Design the left door of a sideboard that stands beside drawer chests; 300 a year.

Datum: lower back corner of the hinge edge, door shut.
- The chests' drawer joints, 3 mm lines, must carry on at 290 and 430 mm up. It should look like drawers.
- Rails lie 15 mm below the datum and 585 mm above. The other door starts 333 mm across.
- The posts' front is 32 mm forward; nothing may pass it, handles included.
- The doorway behind spans 9.5 to 309.5 mm across, 15 to 535 mm up.
- Two hinges, 110 and 460 mm up: cups 35 mm wide, 13 mm deep, centred 21.5 mm in; screws 9.5 mm further in, 45 mm apart.
- Two upright stiffeners, 20 mm wide, 55 mm from each side edge, centred 275 mm up. Five 4 mm screws each, 15 mm deep, 38, 159, 256, 386 and 502 mm up.
- Loads: 50 N finger pull; 240 N sideways per hinge with a hanging child.
- 35 to 65 % relative humidity.

A real drawer front has horizontal grain, so this door does too. It is one three-layer ash panel, 330 × 570 × 22 mm, routed from both faces, with horizontal grain outside and an upright middle layer. The outer grain keeps the width steady beside the other door; the middle layer steadies the height.

The hinges need that. They sit 350 mm apart on an upright stile that keeps its length. The height of a plain edge-glued slab would vary 4.6 mm each way, which the 15 mm gaps allow, but 2.8 mm of it would fall between the hinges (4.6 × 350 / 570), more than concealed hinges can give; they would bind and work their screws loose. The three-layer panel moves only tenths of a millimetre.

Fingers need a hold that doesn't project. On each 3 mm line a recess, 160 mm long and 13 mm deep, runs out at the free edge, where an undercutting tool can enter. The lips are 6 mm thick and overhang 6 mm. With 50 N on 60 mm of lip, the stress is 0.8 MPa (300 / 360 mm³), acceptable even across the grain. The top edge is bevelled 16 mm behind as another hold.

The recesses' floor is 9 mm thick, and the cups also leave 9 mm in front. The upright layer shows in the recesses and on the door's edges. The back has no grooves against cupping: cut into the panel's back layer alone, they would unbalance it and help it bow.

The part in CadQuery (millimetres):

```python
"""Left door. Three-layer ash panel, grain across outside and upright in the middle layer, which steadies the height
between the hinges; its origin is the lower back corner of the hinge edge."""

import cadquery as cq

CORNER_R = 3
OPENING_H = 250
FLOOR_Z = 215
SHELF_T = 20
SHELF_Z = FLOOR_Z + OPENING_H
MID_Z = SHELF_Z + SHELF_T / 2
DOOR_W, DOOR_H, DOOR_T, DOOR_Z, BEVEL = 330, 570, 22, 200, 16
FIELD, LINE_W, LINE_DEEP = 140, 3, 3
PULL_L, PULL_H, PULL_DEEP, PULL_R, PULL_LIP, UNDERCUT = 160, 22, 13, 5, 6, 6
BATTEN_IN = 55
SLOT_PITCH = 116
SCREW_DROP = 5
MIDDLE_SLOT = -14  # its screw fixes the batten, and passes below the lower finger pull
BATTEN_Z = MID_Z - DOOR_Z
PULL_Z = [DOOR_H - FIELD, DOOR_H - 2 * FIELD]
SLOT_AT, FIXED_AT = [i * SLOT_PITCH for i in (-2, -1, 1, 2)], MIDDLE_SLOT - SCREW_DROP
SCREW_AT = sorted([FIXED_AT, *[z if z == -SLOT_PITCH else z - SCREW_DROP for z in SLOT_AT]])
BATTEN_AT = [BATTEN_IN, DOOR_W - BATTEN_IN]
BATTEN_SCREWS = [(s, BATTEN_Z + z) for s in BATTEN_AT for z in SCREW_AT]
LEFT, RIGHT = SIDES = (-1, 1)
CUP_D = 35
CUP_DEEP = 13
CUP_IN = 21.5
CUP_PITCH = 45
CUP_OFFSET = 9.5
HINGE_END = 110
HINGE_Z = [HINGE_END, DOOR_H - HINGE_END]
CUP_SCREWS = [(CUP_IN + CUP_OFFSET, z + k * CUP_PITCH / 2) for z in HINGE_Z for k in SIDES]
PILOT_D = 2.8
SMALL_PILOT_D = 2.5
SHORT_PILOT = 16

side = LEFT

door = (
    cq.Workplane("XY", origin=(-side * DOOR_W / 2, -DOOR_T / 2, 0))
    .box(DOOR_W, DOOR_T, DOOR_H, centered=(True, True, False))
    .edges("|Z")
    .fillet(CORNER_R)
)

# finger bevel behind the top edge
bevel = (
    cq.Workplane("YZ")
    .polyline([(0, DOOR_H - BEVEL), (0, DOOR_H), (-BEVEL, DOOR_H)])
    .close()
    .extrude(DOOR_W, both=True)
)
door = door.cut(bevel)

# false drawer lines
lines = (
    cq.Workplane("XZ", origin=(0, -DOOR_T, 0))
    .pushPoints([(-side * DOOR_W / 2, z) for z in PULL_Z])
    .rect(DOOR_W, LINE_W)
    .extrude(-LINE_DEEP)
)
door = door.cut(lines)

# finger pulls: the mouth, then the undercut
for lip, more in ((0, 0), (PULL_LIP, UNDERCUT)):
    pulls = (
        cq.Workplane("XZ", origin=(0, lip - DOOR_T, 0))
        .pushPoints([(-side * DOOR_W, z) for z in PULL_Z])
        .rect(2 * (PULL_L + more), PULL_H + 2 * more)
        .extrude(lip - PULL_DEEP)
        .edges("|Y")
        .fillet(PULL_R + more)
    )
    door = door.cut(pulls)

for places, d, deep in (
    ([(CUP_IN, z) for z in HINGE_Z], CUP_D, CUP_DEEP),
    (CUP_SCREWS, SMALL_PILOT_D, SHORT_PILOT),
    (BATTEN_SCREWS, PILOT_D, SHORT_PILOT),
):
    holes = (
        cq.Workplane("XZ")
        .pushPoints([(-side * s, z) for s, z in places])
        .circle(d / 2)
        .extrude(deep)
    )
    door = door.cut(holes)

result = door
```
